The electrical devices of a tablet press, about 8 kg in all, need a common carrier inside its console, so that they can be wired on a bench. It stands upright on four M6 standoffs, at the corners of a rectangle 770 mm wide and 450 mm high, whose centre is the datum. The free wall round it is 920 by 490 mm. A motor cable comes through the wall 320 mm to the left and 170 mm below the centre, in a grommet 58 mm across. To be carried are an inverter (140 × 260 mm, fixings 116 × 240 mm), a braking resistor (fixings 152 mm apart), and two rails and two wiring ducts, each 540 mm long with fixings 510 mm apart. All take M4 screws. The air is dry, and 40 are needed a year.

A flat sheet is enough for 8 kg on four standoffs. I choose galvanised steel 1.9 mm thick, 800 by 480 mm: it needs no paint, and its bare zinc helps to earth the devices. The laser cuts the outline and openings; the small holes are drilled and tapped.

The M4 screws go straight into the sheet, which saves nuts that nobody could reach behind it. With a pitch of 0.7 mm they get nearly three turns, enough for light devices.

The inverter stands on the left, with the resistor above it. Rails and ducts alternate on the right, so every row of devices has a duct beside it. A 70 mm hole clears the grommet by 6 mm all round, and lies under the inverter, so the motor cable stays short and away from the control wiring. The corner holes are 7 mm, for play on the M6 standoffs.

CAD program (CadQuery, mm):

```python
"""Mounting plate."""

import cadquery as cq


def corners(x, y):
    return [(-x, -y), (x, -y), (x, y), (-x, y)]


COVER_T = 1.9
CABLE_WAY = (-320, 150)
GEAR_PLATE_Z = 320  # height of the plate's centre above the floor, from which CABLE_WAY's height is measured too
PLATE_X, PLATE_Y = 400, 240
GEAR_PLATE_SCREWS = corners(PLATE_X - 15, PLATE_Y - 15)
INVERTER_AT, INVERTER_SCREWS, RESISTOR_AT, RESISTOR_SCREWS = (-290, 20), corners(58, 120), (-280, 205), [(-76, 0), (76, 0)]
RAILS = [(90, 115), (90, -95)]
DUCTS = [(90, 10), (90, -200)]
RAIL_FIXINGS = [(-255, 0), (255, 0)]


def on_plate(centres, fixings):
    return [(x + dx, y + dy) for x, y in centres for dx, dy in fixings]


result = (
    cq.Workplane("XY")
    .rect(2 * PLATE_X, 2 * PLATE_Y)
    .extrude(-COVER_T)
    .edges("|Z")
    .fillet(6)
    .pushPoints(GEAR_PLATE_SCREWS)
    .hole(7)
    .pushPoints([(CABLE_WAY[0], CABLE_WAY[1] - GEAR_PLATE_Z)])
    .hole(70)
    .pushPoints(
        on_plate(RAILS + DUCTS, RAIL_FIXINGS)
        + on_plate([INVERTER_AT], INVERTER_SCREWS)
        + on_plate([RESISTOR_AT], RESISTOR_SCREWS)
    )
    .hole(4)
)
```
